A relay's moving contact blade needs a rigid root that also brings 10 A up from the board. The base holds this root in a slot 8.55 x 0.5 mm that rises 4.4 mm from its floor, the datum; the blade, 7.2 mm wide at its end, lies against one face over 2 mm and must be free to bend from 4.9 mm upward, with a moment of up to 6 N mm there. The board's 1.3 mm hole lies 3.75 mm off the centre line, and the pin has to end 5.7 mm below the floor. Two million a year are needed, for -40 to +70 °C.

The terminal is a flat blank of 0.5 mm copper: it conducts well, and nothing on it has to spring or be bent.

Its top edge stands at 4.9 mm, because that edge is where the blade starts to bend. The plate is 8.5 mm wide, so the 7.2 mm lap lies wholly on it and can be welded with a row of laser spots. The pin is dip tinned only after that weld.

A shoulder on the floor sets the height. One barb on each edge, 0.15 mm high, bites 0.125 mm into the slot's ends and keeps the plate from lifting; the slot's faces take the blade's moment. The pin is 1.0 x 0.5 mm, 1.12 mm across its corners, and pointed to find its hole. It runs flush with one edge of the plate.

CAD program (CadQuery, mm):

```python
"""Common terminal. Y = 0 lies 1.9 mm below the slot's floor, X = 0 on the centre line."""

import cadquery as cq

PIN_W = 1.0
PIN_T = 0.5
PIN_L = 3.8
PIN_ROW = 3.75
BARB = 0.15
BARB_L = 0.6
BARB_Z = 3.7
FLOOR_TOP = 1.9
PLATE_W = 8.5
CORNER_R = 0.3
ROOT_Z = 6.8


def both_sides(half):
    """An outline from its right half, listed from the bottom up."""
    return half + [(-x, y) for x, y in reversed(half)]


def pin_tail(x):
    """The pointed pin under a terminal, from left to right."""
    left, right, point = x - PIN_W / 2, x + PIN_W / 2, 0.25
    return [(left, 2 * point - PIN_L), (left + point, -PIN_L), (right - point, -PIN_L), (right, 2 * point - PIN_L)]


def barb(x, back):
    """A barb on the edge at x, from the bottom up."""
    return [(x, back - BARB_L), (x + BARB, back), (x, back)]


edge = PLATE_W / 2

COMMON = [
    (-edge, FLOOR_TOP),
    (PIN_ROW - PIN_W / 2, FLOOR_TOP),
    *pin_tail(PIN_ROW),
    *both_sides([*barb(edge, BARB_Z), (edge, ROOT_Z)]),
]

terminal = (
    cq.Workplane("XY")
    .polyline(COMMON)
    .close()
    .extrude(PIN_T)
    .edges("|Z and >Y")
    .fillet(CORNER_R)
    .edges(cq.selectors.NearestToPointSelector((-edge, FLOOR_TOP, PIN_T / 2)))
    .fillet(CORNER_R)
)

result = terminal
```
